- This pinion drives the output wheel of a steering servo at 2.6 to 1 and carries the wheel that drives it.
- Heights in mm from its upper end, measured downward.
- It turns on a fixed, hardened 2.0 pin. A roof bush lies 0.1 above the upper end; another gear on the same pin begins at 7.05.
- Output wheel: brass, module 0.6, 26 teeth, no shift, 11.0 centres, between 2.7 and 7.2.
- Driving wheel: 2.0 wide, carried at the upper end without slip, its far face at 2.2.
- Load: 0.63 N m from the driving wheel at stall; after losses, 188 N reaches the output wheel's teeth.
- Greased; up to about 190 rpm.
- The shop can't grind a bore under 3 mm.
- 50,000 a year.

A ratio of 2.6 against 26 teeth makes this a 10-tooth pinion. A shift of +0.35 limits undercut and spreads the pair from 10.8 to the given 11.0 centres.

The bore decides the material. Hardening would distort it, and it is too small to grind afterwards. Since the mate is brass, 42CrMo4 bar tempered to 30 HRC is hard enough, and the bore stays as reamed. It is 2.02, which leaves running room on the pin after the wheel's grip has closed it slightly.

The pinion is 7.0 long, so it has a long bearing on the pin and 4.3 mm of face in the mesh. Over the first 2.2 its teeth are turned down from 7.62 to 6.6. The wheel is pressed on these shortened teeth up to the shoulder, and they carry the torque. A 0.2 chamfer leads the wheel on.

CAD program (build123d, mm):

```python
"""Third pinion, drawn upside down: z = 0 is its upper end, and z runs downward. THIRD_Z, FIRST_TOP and SEAT_Z are heights above the servo's base."""

import math
from typing import NamedTuple
from build123d import *

UP = (Align.CENTER, Align.CENTER, Align.MIN)


class Gear(NamedTuple):
    module: float
    teeth: int
    shift: float
    thinned: float  # taken off the tooth's thickness, for backlash
    topped: float = 0.0  # taken off the outside diameter, to keep a land on the tips or room round them

    @property
    def tip_d(self):
        return self.module * (self.teeth + 2 + 2 * self.shift) - self.topped

    @property
    def root_d(self):
        return self.module * (self.teeth - 2.5 + 2 * self.shift)


THIRD_PINION = Gear(0.6, 10, 0.35, 0.015)
PRESSURE_ANGLE = 20
THIRD_Z = 32.7
FIRST_TOP = 27.85
SEAT_Z = 35.0
FLOAT = 0.05
ROOF_FLOAT = 0.1
EDGE = 0.1
RELIEF = 0.2
THIRD_SPIGOT_D = 6.6
PINION_TOP = SEAT_Z - ROOF_FLOAT
THIRD_PINION_L, THIRD_SPIGOT_L = PINION_TOP - FIRST_TOP - FLOAT, PINION_TOP - THIRD_Z
THIRD_BORE_D = 2.02


def tooth_outline(gear, tighter=0.0):
    """Involute teeth, one of them centred on +x."""
    pressure = math.radians(PRESSURE_ANGLE)
    base_r = gear.module * gear.teeth / 2 * math.cos(pressure)
    root_r, tip_r = gear.root_d / 2, gear.tip_d / 2
    thickness = gear.module * (math.pi / 2 + 2 * gear.shift * math.tan(pressure)) - gear.thinned - tighter
    involute = lambda angle: math.tan(angle) - angle
    half = lambda r: thickness / (gear.module * gear.teeth) + involute(pressure) - involute(math.acos(min(base_r / r, 1)))
    polar = lambda r, angle: (r * math.cos(angle), r * math.sin(angle))
    foot_r, pitch = root_r + gear.module / 4, 2 * math.pi / gear.teeth
    start_r = max(base_r, foot_r)
    flank = (start_r, (start_r + tip_r) / 2, tip_r)
    with BuildLine() as tooth:
        for side in (-1, 1):
            ThreePointArc(*(polar(r, side * half(r)) for r in flank))
            if start_r > foot_r:
                Line(*(polar(r, side * half(r)) for r in (foot_r, start_r)))
        ThreePointArc(*(polar(tip_r, k * half(tip_r)) for k in (-1, 0, 1)))
        ThreePointArc(polar(foot_r, half(foot_r)), polar(root_r, pitch / 2), polar(foot_r, pitch - half(foot_r)))
    with BuildSketch() as outline:
        make_face([edge.rotate(Axis.Z, 360 * k / gear.teeth) for k in range(gear.teeth) for edge in tooth.edges()])
    return outline.sketch


pinion = THIRD_PINION
length = THIRD_PINION_L
spigot_d = THIRD_SPIGOT_D
spigot_l = THIRD_SPIGOT_L
bore_d = THIRD_BORE_D

outside = pinion.tip_d / 2 + EDGE
with BuildPart() as gear:
    extrude(tooth_outline(pinion), amount=length)
    with BuildSketch(Plane.XZ):
        Polygon((spigot_d / 2 - RELIEF, 0), (outside, 0), (outside, spigot_l), (spigot_d / 2, spigot_l), (spigot_d / 2, RELIEF), align=None)
    revolve(axis=Axis.Z, mode=Mode.SUBTRACT)
    Cylinder(bore_d / 2, length, align=UP, mode=Mode.SUBTRACT)

result = gear.part
```
